Steering torque of up to 140 N m passes from a hand tiller to a hollow upright shaft through this hub, without play that the hand would feel. Heights count from the shaft's shoulder, on which the hub rests. The shaft's end is 40 mm in diameter and 61 high, with a 12 mm wide key at the rear that stands 2.1 proud between heights 5 and 55. Cables rise out of the shaft and leave forward in a 24 mm conduit at height 81. Two tiller cheeks, 50 mm apart inside, sit against it between heights 57 and 105. A steering finger, 28 wide and 10 thick, points to the rear from height 8. Up to height 7 the hub turns inside the fixed steering tube, whose bore is 80 mm. The hub must lift off for service. 200 a year.

The key carries the torque: 140 N m at a 20 mm radius is 7 kN. But a key that slides on also rattles, so the hub clamps the shaft as well. A 2 mm slit at the front runs from the underside up into the 24 mm conduit hole, and an M10 screw across it closes the bore.

That screw sets the shape. Its axis lies 29.5 mm from the centre, so that the 18 mm counterbore for its head clears the shaft by 4 mm. The foot therefore has a 78 mm skirt, 30 high, which turns in the steering tube with 1 mm to spare all round. Above a cone the hub narrows to 50 mm, where the cheeks lie against it. It is turned from S355 hollow bar, which welds well to cheeks and finger. The keyway is broached right through, opposite the slit.

The part in CadQuery (millimetres):

```python
"""Tiller hub. X points forward, Z up; the shaft's shoulder, height 0, lies at Z = 549."""

import cadquery as cq

clear_of = {3: 3.4, 4: 4.5, 5: 5.5, 6: 6.6, 8: 9, 10: 11, 12: 13.5}
steer_stub_d = 40
hub_z = 549
hub_top = 654
tiller_hub_d = 50
hub_skirt_d = 78
hub_window = (630, 24)
hub_skirt_h = 30
key_way = (12.1, 2.3)
hub_slit, pinch_at, pinch_seat, pinch_room = 2, (29.5, hub_z + hub_skirt_h / 2), 13, 18  # a screw across the slit clamps the hub

r, skirt = tiller_hub_d / 2, hub_skirt_d / 2

hub = (
    cq.Workplane("XZ")
    .polyline([
        (steer_stub_d / 2, hub_z),
        (skirt, hub_z),
        (skirt, hub_z + hub_skirt_h),
        (r, hub_z + 48),
        (r, hub_top),
        (steer_stub_d / 2, hub_top),
    ])
    .close()
    .revolve(360, (0, 0, 0), (0, 1, 0))
)

window = cq.Workplane("YZ", origin=(0, 0, hub_window[0])).circle(hub_window[1] / 2).extrude(r)
key_depth = steer_stub_d / 2 + key_way[1]
key = cq.Workplane("XY", origin=(-key_depth, 0, hub_z)).box(
    key_depth, key_way[0], hub_top - hub_z, centered=(False, True, False)
)
slit = cq.Workplane("XY", origin=(0, 0, hub_z)).box(
    skirt, hub_slit, hub_window[0] - hub_z, centered=(False, True, False)
)
hub = hub.cut(window).cut(key).cut(slit)

pinch = cq.Workplane("XZ", origin=(pinch_at[0], skirt, pinch_at[1]))
for d, depth in ((pinch_room, skirt - pinch_seat), (clear_of[10], skirt), (10, hub_skirt_d)):
    hub = hub.cut(pinch.circle(d / 2).extrude(depth))

result = hub
```
